- Purpose: the rim of an outer-rotor motor. It holds the magnets, closes their magnetic circuit and is the visible outside of the joint.
- Datum: z = 0 at its front end, which seats on an aluminium end cap with a 49 rim.
- The cap's spigot is 46.97 in diameter and reaches z = 4.5. From z = 2.5 it is a comb, whose 28 gaps take the magnets' front ends.
- 28 arc magnets, outer radius 23.48, lie inside from z = 2.5 to 17.5, with poles alternating. About 21 µWb passes from each magnet to its neighbour.
- A fixed housing face stands at z = 20.0 and must not be touched.
- Outside limit: 51 in diameter.
- Torque 0.82 N m at peak, up to 580 rpm; low inertia is wanted.
- Indoors, 0 to 40 °C, touched by hands. Yearly need: 2,000.

The rim has to conduct flux, so it is steel: mild steel S235 tube. Outside and bore are turned in one chucking, which keeps the thin wall even and the rotor in balance. Dark grey paint protects it from rust.

Flux sets the wall. With 1 mm over the magnets' 15 mm length, 21 µWb gives 1.4 T, which mild steel carries without saturating. More wall would add inertia at the largest radius. The outside is then 49 mm, flush with the cap.

The bore is 47.0 mm, which leaves 0.04 mm for glue over the magnets' diameter and 0.03 mm over the spigot. The sleeve is bonded on the cap, not pressed: the aluminium inside shrinks more than the steel, so a press fit would loosen as it cools.

At 19.7 mm long the sleeve ends 0.3 mm short of the housing. Chamfers of 0.3 mm at both ends of the bore lead in the spigot and the magnets.

The part in FreeCAD (millimetres):

```python
"""Rotor sleeve."""

import FreeCAD as App
import Part
from FreeCAD import Vector

OUTER_D = 49.0
SLEEVE_L = 19.7
EDGE_BREAK = 0.1
LEAD_IN = 0.3
STACK_D = 44.0
AIR_GAP = 0.3
MAGNET_T = 1.2
OUTER_R = OUTER_D / 2
SLEEVE_BORE = STACK_D + 2 * (AIR_GAP + MAGNET_T)
SLEEVE_SECTION = [
    (SLEEVE_BORE / 2, 0, LEAD_IN),
    (OUTER_R, 0, EDGE_BREAK),
    (OUTER_R, SLEEVE_L, EDGE_BREAK),
    (SLEEVE_BORE / 2, SLEEVE_L, LEAD_IN),
]


def chamfered(section):
    """The points of a half section, with two in the place of each chamfered corner."""
    points = []
    for k, (r, z, *size) in enumerate(section):
        corner = Vector(r, 0, z)
        if not size:
            points.append(corner)
            continue
        for neighbour in (section[k - 1], section[(k + 1) % len(section)]):
            way = Vector(neighbour[0] - r, 0, neighbour[1] - z).normalize() * size[0]
            points.append(corner + way)
    return points


def half_section(section):
    points = chamfered(section)
    return Part.Face(Part.makePolygon(points + [points[0]]))


sleeve = half_section(SLEEVE_SECTION).revolve(Vector(0, 0, 0), Vector(0, 0, 1), 360)

result = sleeve
Part.show(result)
```
